If a press's software limits and switches both fail, its ball nut runs back toward the bearings under full force. This ring catches it. Measure forward from the clamp ring's front face, on which it sits.

- Nut: flange 80 mm across with two flats 62 apart and six screw recesses, 14 wide, on a 65 mm circle and open to the rim; its face stands at 17 in the home position and must be caught about 2 mm later.
- Force: 30 kN rated, 36 kN at the drive's peak.
- Through the middle runs a 32 mm screw, turning.
- The surrounding tube has a 90 mm bore.
- The clamp ring, 88 across with a 36 mm hole, has six M6 cap screws on a 75 mm circle, heads flush. They are tightened with the stop already in place.
- Grease is present. 300 a year.

Steel on steel would put the whole blow into the screw and its bearings, so the stop is polyurethane of 95 Shore A, cut from sheet and glued on. A thickness of 15 leaves the nut its 2 mm of overtravel.

The ring is 42 inside and 80 outside. That leaves 5 mm all round, to the screw and to the tube, for the rubber to bulge into. Notches, flats and screw recesses leave only about 1,900 mm² in contact, so 30 kN is 16 N/mm² and the peak of 36 kN is 19. I estimate a squeeze of a fifth, about 3 mm, at 30 kN and of nearly a quarter, about 3.6 mm, at the peak, both to be tested.

The notches are 11 mm holes on the 75 mm circle that break out through the rim. They let the clamp screws and their key pass after the ring is glued.

The model, in CadQuery:

```python
"""Rear stop ring. Notched for the clamp ring's screws"""

from math import cos, radians, sin
import cadquery as cq

COUNTERBORE = {3: 6, 5: 9, 6: 11, 8: 14}
FLAT_ANGLE = -42
NOTCH_ANGLE = -FLAT_ANGLE
HOLDER_CIRCLE = 75
REAR_STOP_BORE, REAR_STOP_D, REAR_STOP_T = 42, 80, 15  # polyurethane of 95 Shore A, with room to bulge; 30 kN squeezes it by an estimated fifth


def polar(r, angle):
    """A point across the axis, at an angle from the top."""
    return (r * sin(radians(angle)), r * cos(radians(angle)))


def bolt_circle(d, count, start=0):
    return [polar(d / 2, start + 360 * k / count) for k in range(count)]


CLAMP_SCREWS = bolt_circle(HOLDER_CIRCLE, 6, NOTCH_ANGLE)


stop = (
    cq.Workplane("XY")
    .circle(REAR_STOP_D / 2)
    .circle(REAR_STOP_BORE / 2)
    .extrude(REAR_STOP_T)
)
notches = (
    cq.Workplane("XY")
    .pushPoints(CLAMP_SCREWS)
    .circle(COUNTERBORE[6] / 2)
    .extrude(REAR_STOP_T)
)

result = stop.cut(notches)
```
